This deck closes the hull of a small uncrewed survey boat and carries its handles, antennas and camera, in sun and spray at IP65; 150 are needed a year. Taking mid-beam between the hull's stern corners as datum, the rim is level, about 486 mm wide, steps 8 mm aft over the stern's middle 304 mm, ends in a round bow 1,120 mm ahead, and can be lapped outside by up to 20 mm; hoses below the deck rise about 65 mm above it. A tub 251 × 185 mm must pass in and out around 439 mm ahead, and a shelf 220 × 172 mm around 186 mm ahead, both under sealed lids, while handles with two M6 screws 132 mm apart, fore and aft, sit 213 mm to each side at 124 mm ahead and 200 mm to each side at 736 mm, any one pulling up with 240 N. A fifth handle lies across the stern, 47 mm above the rim, and switches, sockets, buttons, a vent and two hose unions pass through the shell too.

A shell this large, at 150 a year, does not repay an injection mould, so 4 mm ASA sheet is drawn over a plug and ends about 2.8 mm thick. ASA stands the sun without paint. Forming over a plug makes the inside exact, and that is the side that must fit the hull: the skirt follows the rim, the stern's step too, and laps it by the full 20 mm, with 4 degrees of draft so it releases.

The side decks lie 49 mm above the rim and carry four handles; the stern carries the fifth. The middle rises to 82 mm or more, which clears the hoses. The hatch opening is 256 × 190 mm, almost 3 mm clear of the tub on each side, and stands on a coaming 10 mm above the aft deck, so water lying there does not reach the gasket. The shelf's opening, 301 × 223 mm, is routed in flat deck, so a flat cover can lie in it, on the ledge of an aluminium frame bonded under the deck; the frame leaves 260 × 182 mm for the shelf to pass. Outer edges are rounded, mostly to 7 mm, so the sheet is not drawn thin over a sharp corner.

The part in CadQuery (millimetres):

```python
"""Deck.

x points to starboard, y forward and z up; the datum, midway between the hull's stern corners at the rim, lies at (0, 12, 280)."""

import math
import cadquery as cq

SIDES = (-1, 1)  # port, starboard
clearance = {3: 3.4, 4: 4.5, 5: 5.5, 6: 6.6, 8: 8.5, 12: 12.5, 16: 16.5, 20: 20.5, 22: 22.5}
hull_draft = 3
transom_y = 12
corner_r = 15
hull_net = [(20, 50, 740, 0), (58, 150, 890, 0), (88, 228, 980, 0), (104, 231, 1050, 0.3), (165, 235, 1121, 0.95), (230, 238.3, 1129.3, 1), (280, 241, 1132, 1)]
net_stations = (0, 0.3, 0.6, 0.85, 0.93, 1, 1)
fine_plan, full_plan = (1, 1, 1, 0.75, 0.6, 0.35, 0), (1, 1.03, 1, 1, 0.85, 0.3, 0)
hull_rim = hull_net[-1][0]
panel_half = 153
panel_foot = 178
panel_proud = 8
deck_wall, deck_draft, skirt_z, bond_line, edge_r = 2.8, 4, 260, 0.1, 7
side_deck_z, aft_deck_z, cowl_z, trunk_slope, well_slope, blend_r = 329, 362, 378, 24, 32, 3
pod_y, pod_z, pod_knee, cowl_y = 250, 351, (450, 369), 632
crown_centre, crown_radii = (0, 775, 300), (215, 345, 58)
camera_y, camera_z, camera_pad_r = 968, 362, 76
hatch_y0, hatch_y1, hatch_half, hatch_nose, hatch_r = 322, 580, 162, (36, 70), 24
hatch_land = 34
lid_wall = 2.6
bolt_inset = 22
gasket_gap = 3.4
coaming_z = cowl_z - lid_wall - gasket_gap
boss_hole = 10
thumb_spots = [(s * 28, hatch_y0 + bolt_inset) for s in SIDES]
hatch_spots = [(s * x, y) for s in SIDES for x, y in ((136, 348), (hatch_half - bolt_inset, 452), (100, hatch_y1 - bolt_inset))] + [(0, hatch_y1 - bolt_inset)]
cover_y0 = 88
cover_y1 = 310
cover_half = 150
cover_r = 20
cover_play = 0.5
blind_hole = 8
handle_span = 132
deck_handles, stern_handle_z = [(s * x, y) for x, y in ((213, 136), (200, 748)) for s in SIDES], 327
antenna_x = 93
antenna_y = 52
socket_x, socket_y, button_x, button_y = 149, 66, 31, 72
charge_spot = (214, 42)
switch_x = 115
switch_z = 325
vent_spot = (87, 336)
union_x = 208
union_z = 299
ring_bolt_r = 57
camera_pitch = 68


def tan(degrees):
    return math.tan(math.radians(degrees))


def both_sides(side):
    """A closed outline from its starboard half."""
    return [*side, *[(-x, y) for x, y in side[::-1]]]


def pos(x, y, z=0):
    return cq.Location((x, y, z))


def drill(body, places, d, depth, over=0.0):
    """Holes that start over above each place and go depth below it."""
    drill_bit = cq.Solid.makeCylinder(d / 2, depth + over, cq.Vector(0, 0, -depth))
    return body.cut(cq.Compound.makeCompound([drill_bit.moved(p) for p in places]))


def hull_transom(z):
    return transom_y + (hull_rim - z) * tan(hull_draft)


def deck_out(z):
    """How far the deck's outside stands beyond the hull's rim."""
    return bond_line + deck_wall + (hull_rim - z) * tan(deck_draft)


def on_stern(x, z, proud=panel_proud):
    return cq.Location((x, transom_y - deck_out(z) - proud, z), (1, 0, 0), 90 - deck_draft)


def on_each(seats, spots):
    return [seat * spot for seat in seats for spot in spots]


def around(count, place, first=0):
    return [cq.Location((0, 0, 0), (0, 0, 1), first + k * 360 / count) * place for k in range(count)]


def net_row(z, half, stem, full):
    aft = hull_transom(z)
    return [cq.Vector(half * (a + (b - a) * full), aft + (stem - aft) * s, z) for s, a, b in zip(net_stations, fine_plan, full_plan)]


sheer_curve = cq.Edge.makeBezier(net_row(*hull_net[-1]))
handles = [cq.Location((x, y, side_deck_z), (0, 0, 1), 90) for x, y in deck_handles] + [on_stern(0, stern_handle_z)]
antennas, sockets, buttons = ([pos(s * x, y, aft_deck_z) for s in SIDES] for x, y in ((antenna_x, antenna_y), (socket_x, socket_y), (button_x, button_y)))
main_switch, stop_button, vent = on_stern(-switch_x, switch_z), on_stern(switch_x, switch_z), on_stern(*vent_spot)
unions = [on_stern(s * union_x, union_z, 0) for s in SIDES]
camera = pos(0, camera_y, camera_z)
charge_socket = pos(*charge_spot, side_deck_z)
handle_feet = [pos(s * handle_span / 2, 0) for s in SIDES]
camera_feet = [pos(s * camera_pitch / 2, 0) for s in SIDES]
ring_feet = around(3, pos(ring_bolt_r, 0), 90)
deck_holes = [
    (on_each([camera], camera_feet), clearance[3]),
    (on_each(handles, handle_feet), clearance[6]),
    (on_each([camera], ring_feet), blind_hole),
    ([pos(x, y, coaming_z) for x, y in thumb_spots + hatch_spots], boss_hole),
    ([vent, camera, *unions], clearance[12]),
    ([*antennas, *buttons, charge_socket], clearance[16]),
    ([*sockets, main_switch, stop_button], clearance[22]),
]


def panel_flat(wall, half=panel_half):
    """Half the flat of the transom's raised middle, on a face that lies wall inside it."""
    lean = (panel_foot - panel_half) / panel_proud
    return half - wall * (math.hypot(1, lean) - lean), lean


def outline(points, z):
    return cq.Wire.makePolygon([cq.Vector(x, y, z) for x, y in points], close=True)


def rounded(wire, r, keep=lambda v: True):
    """A flat closed wire with the chosen corners rounded."""
    face = cq.Face.makeFromWires(wire)
    return face.fillet2D(r, [v for v in face.Vertices() if keep(v)]).outerWire()


def loft(plans):
    return cq.Workplane(obj=cq.Solid.makeLoft(plans, True))


def new_edges(before, after, keep):
    """The chosen edges among those that the step from before to after made."""
    old = before.edges().vals()
    return after.newObject([e for e in after.edges().vals() if keep(e) and not any(e.isSame(o) for o in old)])


def sheer_line(z, out):
    """The hull's rim from the starboard quarter round the bow to the port quarter, moved outward and to height z."""
    spots = (0, 0.15, 0.3, 0.45, 0.56, 0.65, 0.73, 0.8, 0.86, 0.91, 0.96, 1)
    side = [sheer_curve.positionAt(u) + sheer_curve.tangentAt(u).cross(cq.Vector(0, 0, out)) + cq.Vector(0, 0, z - hull_rim) for u in spots]
    start = sheer_curve.tangentAt(0)
    side[0] = side[0] + start * (transom_y - out - side[0].y)
    ends = [start, cq.Vector(start.x, -start.y, 0)]
    return cq.Edge.makeSpline(side + [cq.Vector(-p.x, p.y, p.z) for p in side[-2::-1]], ends)


def deck_plan(z, wall):
    """The deck's outline at height z, with its stern corners rounded."""
    out = deck_out(z) - wall
    line, r = sheer_line(z, out), corner_r + out
    stern_y = line.startPoint().y
    first, last = line.paramAt(0), line.paramAt(1)

    # the spot on the starboard side where the corner's arc runs into it
    low, high = first, first + (last - first) / 10
    for _ in range(50):
        u = (low + high) / 2
        touch, along = line.positionAt(u, mode="parameter"), line.tangentAt(u, mode="parameter")
        centre = touch + cq.Vector(-along.y, along.x, 0) * r
        if centre.y < stern_y + r:
            low = u
        else:
            high = u

    side = line.trim(u, first + last - u)
    middle = centre + ((touch - centre).normalized() + cq.Vector(0, -1, 0)).normalized() * r
    starboard, port = cq.Vector(centre.x, stern_y, z), cq.Vector(-centre.x, stern_y, z)
    return cq.Wire.assembleEdges([
        side,
        cq.Edge.makeThreePointArc(side.endPoint(), cq.Vector(-middle.x, middle.y, z), port),
        cq.Edge.makeLine(port, starboard),
        cq.Edge.makeThreePointArc(starboard, cq.Vector(middle.x, middle.y, z), side.startPoint()),
    ])


def hatch_plan(out, z=0):
    """The lid's plan, grown by out."""
    plan = outline(both_sides([(hatch_half, hatch_y0), (hatch_half, hatch_y1 - hatch_nose[1]), (hatch_half - hatch_nose[0], hatch_y1)]), z)
    if out:
        plan = plan.offset2D(out, "intersection")[0]
    return rounded(plan, max(hatch_r + out, 12))


def cover_plan(out, z=0):
    """The service cover's plan, grown by out."""
    half = cover_half + out
    return rounded(outline(both_sides([(half, cover_y0 - out), (half, cover_y1 + out)]), z), max(cover_r + out, 5))


def round_plan(out, z):
    return cq.Wire.makeCircle(camera_pad_r + out, cq.Vector(0, camera_y, z), cq.Vector(0, 0, 1))


def plateau(plan, out, z0, z1, draft, r, wall=0.0):
    """A drafted step from z0 up to z1 with a round top edge; with wall, the room under it."""
    out -= wall * tan(45 - draft / 2)
    step = loft([plan(out + (z1 - wall - z) * tan(draft), z) for z in (z0, z1 - wall)])
    return step.faces(">Z").edges().fillet(r - wall)


def aft_deck(wall, foot):
    flat, lean = panel_flat(wall)
    plans = []
    for z in (foot, aft_deck_z - wall):
        face = transom_y - deck_out(z) - panel_proud + wall
        half = panel_foot - wall / math.cos(math.radians(trunk_slope)) + (aft_deck_z - z) * tan(trunk_slope)
        plans.append(outline(both_sides([(flat, face), (half, face + (half - flat) / lean), (half, hatch_y1 + 20)]), z))

    def is_round(e):
        c = e.Center()
        return c.z > aft_deck_z - wall - 0.01 or (panel_foot < abs(c.x) and foot + 1 < c.z and c.y < 100)

    return loft(plans).edges().filter(is_round).fillet(edge_r - wall)


def crown(wall):
    """The hump of the foredeck."""
    ball = cq.Workplane("XY").sphere(1).rotate((0, 0, 0), (1, 0, 0), 90).rotate((0, 0, 0), (0, 1, 0), 90)
    a, b, c = (r - wall * k for r, k in zip(crown_radii, (1.5, 2.2, 1.0)))
    hump = ball.val().transformGeometry(cq.Matrix([[a, 0, 0, 0], [0, b, 0, 0], [0, 0, c, 0]]))
    above = cq.Workplane("XY", origin=(0, crown_centre[1], side_deck_z - 7)).box(1000, 1000, 100, centered=(True, True, False))
    return cq.Workplane(obj=hump).translate(crown_centre).intersect(above)


def deck_body(wall=0.0, foot=skirt_z):
    """The deck as one solid: its outside, or with wall the room under it."""
    # side decks and foredeck, and the cowl that rises between them
    points = [(-30, 200), (1200, 200), (1200, side_deck_z), (cowl_y + 28, side_deck_z), (cowl_y, cowl_z), (hatch_y1 - 20, cowl_z), pod_knee, (pod_y + 8, pod_z), (pod_y, side_deck_z), (-30, side_deck_z)]
    profile = cq.Wire.makePolygon([cq.Vector(-300, y, z) for y, z in points], close=True)
    profile = rounded(profile, 300, lambda v: pod_knee[0] - 0.001 <= v.Y < hatch_y1 and v.Z > side_deck_z)
    profile = rounded(profile, 11, lambda v: 0 < v.Y < pod_y + 10 or cowl_y - 1 < v.Y < cowl_y + 30)
    if wall:
        profile = profile.offset2D(-wall)[0]
    body = cq.Workplane("YZ").add(profile).toPending().extrude(600)
    body = body.intersect(loft([deck_plan(z, wall) for z in (foot, cowl_z + 20)]))
    tops = [f for f in body.faces().vals() if f.geomType() != "BSPLINE" and f.normalAt().z > 0.2]
    top_edges = [e for f in tops for e in f.Edges()]
    body = body.newObject([e for e in top_edges if sum(e.isSame(g) for g in top_edges) == 1]).fillet(edge_r - wall)

    # the well that the lid lies in, the aft deck, and the coaming
    well = loft([hatch_plan(4 + wall / math.cos(math.radians(well_slope)) + (z - aft_deck_z) * tan(well_slope), z) for z in (aft_deck_z - 14, cowl_z + 20)])
    before, body = body, body.cut(well)
    body = new_edges(before, body, lambda e: e.BoundingBox().zmin > aft_deck_z - 13).fillet(6 - wall)
    body = body.union(aft_deck(wall, foot))
    before, body = body, body.union(plateau(hatch_plan, -5, aft_deck_z - 8, coaming_z, 5, 4.5, wall))
    body = new_edges(before, body, lambda e: abs(e.Center().z - aft_deck_z + wall) < 0.01).fillet(blend_r - 1 + wall)

    # the foredeck's hump and the camera's pad
    body = body.union(crown(wall))
    before, body = body, body.union(plateau(round_plan, 0, side_deck_z - 5, camera_z, 20, 6, wall))
    return new_edges(before, body, lambda e: e.BoundingBox().zlen > 8 and e.Length() > 200).fillet(blend_r + wall)


deck = deck_body().cut(deck_body(deck_wall, skirt_z - 10))
for plan in (hatch_plan(-hatch_land, coaming_z - 6), cover_plan(cover_play, aft_deck_z - 6)):
    deck = deck.cut(cq.Workplane("XY").add(plan).toPending().extrude(12))
for seats, d in deck_holes:
    deck = drill(deck, seats, d, deck_wall + 1.5, over=1.5)

result = deck
```
